- One of twelve coils of a servo motor, four in series per phase. Datum: motor axis, x outward through the tooth, z = 0 at the tooth's front end.
- Insulated tooth: 4.6 wide, 40 long, with end saddles 1 high and corner radius 1.
- Room beside the steel: x = 14.5 to 19.8, and up to the seams at ±15° from the tooth's middle. Heads at most 5 high.
- Needed: 0.87 N m at 7.8 A rms. Each turn per coil gives 0.0622 N m with hot magnets, and 1.6 V at 3,000 rpm; keep that voltage below 24 V.
- Peak 24 A for 2 s.
- Board at z = 45 to 46.6, Ø42 outside and Ø25 inside; both wire ends are soldered through it.
- 120,000 a year.

Torque needs 0.87 / 0.0622 = 14 turns, which give 22 V; thirteen would fall short. Copper wire of Ø0.8, 0.87 over its enamel, is formed turn by turn straight on the tooth.

The radial room of 5.3 mm takes six wires in the first layer. Five lie in the grooves between them, and three more where the slot is widest. A fourth wire in that layer would cross the seam into the next coil's room; the third clears it by 0.03 mm.

The wire crosses straight at the front and steps to the next turn at the rear, where the layers cross. There the head rises to about 4.5 mm. Both ends leave at the rear and stand 0.8 mm through the board for soldering. At 7.8 A the copper carries 15.5 A/mm², so the coil depends on potting to shed its heat.

The part in build123d (millimetres):

```python
"""Coil. Fourteen turns of enamelled wire (class H) in three layers, which fill half the slot with copper; both ends rise to the coil board."""

import math
from build123d import *

stack = 40
tooth_w = 4.2
yoke_x = 20
liner_t = 0.2
end_cap_h = 5
saddle_r = 1
wire_d, wire_pitch, wire_layers = 0.8, 0.87, (6, 5, 3)  # the pitch is the wire with its enamel
rear_lift, climb_lift = (0, 0.9, 1.1), (0.2, 1.1)  # the layers cross each other in the rear head, where the wire also climbs to the next
start_jog, jog_h, jog_angle, jog_r = 0.5, 0.3, 20, 1.2
board_t = 1.6
lead_proud = 0.8


def lean(height, angle):
    """How far a face with that draft leans over that height."""
    return height * math.tan(math.radians(angle))


saddle_y, crown_x = tooth_w / 2 + liner_t, yoke_x - liner_t
layer_rise = [wire_pitch * (0.5 + layer * math.sin(math.radians(60))) for layer in range(len(wire_layers))]
turns = [(crown_x - wire_pitch * (row + (layer % 2 + 1) / 2), layer) for layer, count in enumerate(wire_layers) for row in range(count)[::1 if layer % 2 else -1]]
lead_xy = ((turns[0][0] - start_jog, saddle_y + layer_rise[0]), (turns[-1][0], -saddle_y - layer_rise[-1]))  # start and finish of a coil
lead_length = end_cap_h + board_t + lead_proud


def coil_corners():
    """The wire's path as (point, bend radius). It crosses straight at the front, and moves on to the next turn at the rear."""
    def corner(x, layer, side, z):
        return Vector(x, side * (saddle_y + layer_rise[layer]), z), saddle_r + layer_rise[layer]

    start, finish = lead_xy
    path = [(Vector(*start, stack + lead_length), 0), (Vector(*start, stack + jog_h + lean(start_jog, 90 - jog_angle)), jog_r), (Vector(turns[0][0], start[1], stack + jog_h), jog_r)]
    for (x, layer), after in zip(turns, turns[1:] + [None]):
        path += [corner(x, layer, side, -saddle_r - layer_rise[layer]) for side in (1, -1)]
        if after:
            top = stack + saddle_r + layer_rise[after[1]] + (climb_lift if after[1] > layer else rear_lift)[layer]
            path += [corner(x, layer, -1, top), corner(*after, 1, top)]
    return path + [(Vector(*finish, stack + lead_length), 0)]


def coil_bends():
    """Each bend as (start, end, way in, way out, radius)."""
    path, bends = coil_corners(), []
    for (before, _), (point, radius), (after, _) in zip(path, path[1:], path[2:]):
        way_in, way_out = (point - before).normalized(), (after - point).normalized()
        reach = lean(radius, way_in.get_angle(way_out) / 2)
        bends.append((point - way_in * reach, point + way_out * reach, way_in, way_out, radius))
    return bends


first, last = coil_corners()[0][0], coil_corners()[-1][0]
with BuildPart() as coil:
    with BuildLine() as path:
        reached = first
        for start, end, way_in, _, _ in coil_bends():
            Line(reached, start)
            TangentArc(start, end, tangent=way_in)
            reached = end
        Line(reached, last)
    with BuildSketch(Plane(first)):
        Circle(wire_d / 2)
    sweep(path=path.wire())

result = coil.part
```
